Lead engineer's note on the twist drive in the robot's wrist. A 17-tooth pinion of module 0.8 drives a 102-tooth ring gear, and their lash must be set at assembly. We want to move the pinion's axis 0.07 mm nearer or further, while it drifts no more than 0.02 mm sideways, because a bevel gear sits on the same shaft. The part you design holds the pinion's two bearings, 8 × 19 × 6, with 14 mm between them. It fits a 24 mm bore in the wrist, 28 mm deep, whose centre lies 0.15 mm to the side of the pinion's proper axis. The bore ends in a shoulder with a 16.5 mm hole, through which the shaft passes. An M4 set screw reaches it from the side at mid-length. At peak the teeth press with 420 N, 12 mm beyond the nearer bearing's middle. Greased and enclosed. 2,000 a year.

A sleeve with its bore off centre does the setting by turning alone. With 0.15 mm of throw, 30° each way moves the pinion 0.15 × sin 30° = 0.075 mm toward or away from the ring gear, and only 0.15 × (1 − cos 30°) = 0.02 mm sideways.

The overhung tooth load puts 420 × 32 / 20 = 670 N on the nearer bearing, and only about 2.5 mm of wall fits between 19 and 24 mm. C45 steel takes that, and also the point of the set screw. The screw presses between the two bearings, not on a ring.

The sleeve is turned outside and rough-bored, then finish-bored off centre from one end, so both bearings share one line. A 1 mm lip with a 16.5 mm hole stops the first bearing. The bore is 0.02 mm wider than the bearings, so retaining compound must fix both outer rings in it, or they slip and add their play to the lash. A slot 4 mm wide and 1.5 mm deep across the open end takes the key that turns it.

A dot marks the throw. The slot looks the same after half a turn, and the lash hardly changes, yet a sleeve put in that way round holds the pinion 0.3 mm to the side, where 0.02 mm is allowed. So the open end has a drilled dot, 1 mm wide and 0.3 mm deep, on its thinnest wall, at right angles to the slot; the dot goes to the side of the bore on which the pinion's proper axis lies. The assembly drawing must show that side, because 0.15 mm can't be seen on the wrist.

The model, in CadQuery:

```python
"""Pinion cartridge. z runs along the axis of its outside toward the shoulder of the wrist's bore, and is counted from the axis of the mating bevel gear: the open end is at 18, 1 mm outside the bore, and the lip meets the shoulder at 47."""

import cadquery as cq

LEAD_IN = 0.5
SLIP = 0.02
PINION_BEARING = (8, 19, 6)
J6_BUSH = 24
J6_THROW = 0.15

START, FLOOR, END = 18, 46, 47
LIP_BORE = 16.5
EDGE_BREAK = 0.3

# outside, with the bore through the lip
bush = (
    cq.Workplane("XY", origin=(0, 0, START))
    .circle((J6_BUSH - SLIP) / 2)
    .extrude(END - START)
    .faces("<Z or >Z")
    .edges()
    .chamfer(EDGE_BREAK)
    .cut(cq.Workplane("XY", origin=(0, 0, START)).circle(LIP_BORE / 2).extrude(END - START))
)

# eccentric bearing bore, open at the start
bore = (
    cq.Workplane("XY", origin=(0, J6_THROW, START))
    .circle((PINION_BEARING[1] + SLIP) / 2)
    .extrude(FLOOR - START)
)
bush = (
    bush.cut(bore)
    .edges(cq.selectors.RadiusNthSelector(0))
    .chamfer(EDGE_BREAK)
    .faces("<Z")
    .edges(cq.selectors.RadiusNthSelector(0))
    .chamfer(LEAD_IN)
)

# notches across the open end
notches = cq.Workplane("XY", origin=(0, 0, 19.5)).rect(32, 4).extrude(-2)

# on the thinnest wall, to show which way the throw lies
dot = cq.Workplane("XY", origin=(0, 10.9, START - 1)).circle(0.5).extrude(1 + 0.3)

result = bush.cut(notches).cut(dot)
```
